On a robot arm's wrist, a 22 g box camera has to look forward over the gripper. The bracket mounts on the rear of an upright 1.9 mm sheet with two 3.4 mm holes, 11 mm apart and level with the gripper's roll axis. The camera's base is 44 x 13 mm with two M3 threads 30 mm apart on its centre line; the camera is 34 mm tall, its lens is 17 mm above the base, and a 3 mm lead with a fitted plug leaves the middle of the base. Put the lens at least 45 mm above the roll axis, looking within 10 degrees of that axis's direction. Students may push the camera with 10 N. Yearly need: 500.

A foot, a neck and a shelf do the job, so this is one piece of 1.9 mm 5052, laser cut and bent twice.

The foot is 22 mm wide, which leaves material outside both screws. A 10 N push at the camera's top edge, 67 mm above them, gives 670 N mm. On the section through the holes, 15.2 mm wide, that is 670 / 9.1 = 74 MPa, well under the alloy's yield.

The neck leans back 12 degrees, and the shelf bends a further 84. The camera therefore looks 6 degrees above the roll axis's direction, inside the allowed 10, with its lens 50 mm up.

The shelf widens to 43 mm to carry the two camera screws, 30 mm apart. A 5 mm slot, open at the rear, lets the lead slide in sideways. A closed hole would have to be large enough for the plug.

CAD program (build123d, mm):

```python
"""Camera bracket. Origin midway between the foot's two holes, on the upright sheet's rear face; Y up, Z forward."""

from math import cos, radians, sin
from build123d import *

SHEET = 1.9  # the stock nearest to 2 mm
CLEAR = {2.5: 2.9, 3: 3.4, 4: 4.5}
CORNER = 2
STALK_W, STALK_FOOT, STALK_HOLES, STALK_L, STALK_BENDS = 22, 6, 11, (13, 17), (12, 84)
SHELF = (43, 13)
SHELF_HOLES = (30, 6.5)
SHELF_PORT = 5
ON_EDGE = (Align.CENTER, Align.MIN)
CUT = Mode.SUBTRACT


def fold(edge, out, up, width, angle=90, t=SHEET):
    """The bend that carries a sheet on from the middle of an edge toward up, and the inside face of the flange after it (Y leads away from the bend)."""
    edge, out, up = Vector(edge), Vector(out), Vector(up)
    along = out.cross(up)
    axis = Axis(edge + up * t, along)
    section = Face(Wire.make_polygon([edge + along * (s * width / 2) - up * d for s, d in ((-1, 0), (1, 0), (1, t), (-1, t))]))
    normal = up * cos(radians(angle)) - out * sin(radians(angle))
    return Solid.revolve(section, angle, axis), Plane(edge + (up - normal) * t, along, normal)


def stalk_folds():
    knee, neck = fold((0, STALK_L[0], -SHEET), (0, 1, 0), (0, 0, -1), STALK_W, STALK_BENDS[0])
    return knee, neck, *fold(neck.origin + neck.y_dir * STALK_L[1], neck.y_dir, neck.z_dir, STALK_W, STALK_BENDS[1])


knee, neck, bend, shelf = stalk_folds()
with BuildPart() as bracket:
    with BuildSketch():
        with Locations((0, -STALK_FOOT)):
            Rectangle(STALK_W, STALK_FOOT + STALK_L[0], align=ON_EDGE)
        fillet(vertices().group_by(Axis.Y)[0], CORNER)
        with Locations([(side * STALK_HOLES / 2, 0) for side in (-1, 1)]):
            Circle(CLEAR[3] / 2, mode=CUT)
    extrude(amount=-SHEET)
    add([knee, bend])
    with BuildSketch(neck):
        Rectangle(STALK_W, STALK_L[1], align=ON_EDGE)
    with BuildSketch(shelf):
        Rectangle(STALK_W, SHELF[1], align=ON_EDGE)
        with Locations((0, SHELF[1])):
            RectangleRounded(SHELF[0], SHELF[1] - 1.5, CORNER, align=(Align.CENTER, Align.MAX))
        with Locations([(side * SHELF_HOLES[0] / 2, SHELF_HOLES[1]) for side in (-1, 1)]):
            Circle(CLEAR[3] / 2, mode=CUT)
        with Locations((0, SHELF[1])):  # the camera's lead slides in from behind
            SlotCenterToCenter(2 * (SHELF[1] - SHELF_HOLES[1]), SHELF_PORT, rotation=90, mode=CUT)
    extrude(amount=-SHEET)

result = bracket.part
```
